An aluminium guard door, 5 mm thick, is held shut by two magnetic catches on the frame. The magnets need something on the door to hold, and that contact also sets where the door stops.

- With the door shut, the magnet's face is 6 mm behind the door's rear face.
- An M5 x 12 screw comes through the door from the front, over a 2 mm washer, so 5 mm of it stands out behind the door.
- The magnet's face is 28 x 30 mm; the screw's axis is 11 mm from its nearest edge.
- A window pane's edge passes 15 mm from that axis.
- Pull: 25 N for each magnet, with a light knock at every closing.
- Indoor air; no paint on the contact face.
- Yearly need: 80.

A magnet cannot hold the aluminium door, so the piece must be iron-based: S235, turned from bar and zinc plated against rust.

It is a plain disc, 6 mm thick to fill the space between door and magnet. At 20 mm diameter it stays 1 mm inside the magnet's nearest edge and 5 mm clear of the pane. Being round, it needs no alignment when the screw is tightened.

The M5 thread runs right through. The screw fills 5 mm of it and ends 1 mm short of the contact face, so the magnet meets flat steel and never the screw's tip.

CAD program (FreeCAD, mm):

```python
"""Strike."""

import FreeCAD as App
import Part
from FreeCAD import Vector

STRIKE_T = 6

outside = 20
bore = 5
length = STRIKE_T

piece = Part.makeCylinder(outside / 2, length)
piece = piece.cut(Part.makeCylinder(bore / 2, length))

result = piece
Part.show(result)
```
